A scissor lift raises a camera on a sewer crawler. Please design its outer arm; 300 are needed each year.

The arm has three pivots in a straight line, measured from the foot:
- 0 mm: turns on an 8 mm shoulder in a bush 10 mm outside and 5 mm long. The centre runs 10 mm above a base plate.
- 131 mm: the same shoulder and bush, where it crosses the inner arm.
- 262 mm: an M6 shoulder screw from the carriage threads into the arm. The carriage's deck lies 8.3 mm above this centre.

The arm moves in a gap 6 mm wide between the inner arm and a fixed track.

Worst load: the raised head jams under an obstruction while the motor still pulls. That bends each arm with 69 N m at the middle pivot. Everything is wet and gritty, and there is no cover.

A flat bar with three holes in a 6 mm gap is a laser-cut plate. Stainless 304, 4.76 mm thick, leaves running clearance and needs no coating in sewage. The bush seats are reamed and the end thread is tapped in a jig.

The ends are as large as their neighbours allow: 18 mm across at the foot, 1 mm above the base plate, and 15 mm at the tip, 0.8 mm under the deck.

The middle sets the depth, because the bending peaks there and a 10 mm hole takes the centre away. At 18 mm deep the net section would see 325 MPa, above the steel's yield of about 205. At 26 mm it sees 69,000 / 506 = 136 MPa. The arm holds this depth for 40 mm round the pivot, then tapers to both ends.

CAD program (build123d, mm):

```python
"""Outer arm. x runs from foot to tip with its zero at the middle pivot, so the foot's pivot lies at x = -131."""

from build123d import *

THICK = 4.76
ARM = 262
ARM_H = 15
OUTER_BELLY = (26, 40)
OUTER_FOOT = 18
BUSH = (8, 10, 5)
DOWN = (Align.CENTER, Align.CENTER, Align.MAX)


def hole(places, d, depth, lead=0):
    """Holes that go down from each place, with a 90 degree lead-in."""
    with Locations(*places):
        Cylinder(d / 2, depth, align=DOWN, mode=Mode.SUBTRACT)
        if lead:
            Cone(d / 2, d / 2 + lead, lead, align=DOWN, mode=Mode.SUBTRACT)


def outline(points):
    """A flat face through the points; a third number rounds that corner."""
    with BuildSketch(mode=Mode.PRIVATE) as s:
        with BuildLine():
            Polyline(*[p[:2] for p in points], close=True)
        make_face()
        for p in points:
            if len(p) > 2:
                fillet(s.vertices().sort_by_distance((p[0], p[1], 0))[0], p[2])
    return s.sketch


def belly(ends, span, depth, length):
    """A bar along x that deepens from both ends to its middle."""
    half = [(-span / 2, ends[0] / 2), (-length / 2, depth / 2), (length / 2, depth / 2), (span / 2, ends[1] / 2)]
    return outline([(x, -y) for x, y in half] + half[::-1])


with BuildPart() as p:
    with BuildSketch():
        add(belly((OUTER_FOOT, ARM_H), ARM, *OUTER_BELLY))
        for x, d in ((-ARM / 2, OUTER_FOOT), (ARM / 2, ARM_H)):
            with Locations((x, 0)):
                Circle(d / 2)
    extrude(amount=THICK)
    hole([(-ARM / 2, 0, THICK), (0, 0, THICK)], BUSH[1], THICK)
    hole([(ARM / 2, 0, THICK)], 6, THICK)  # M6

result = p.part
```
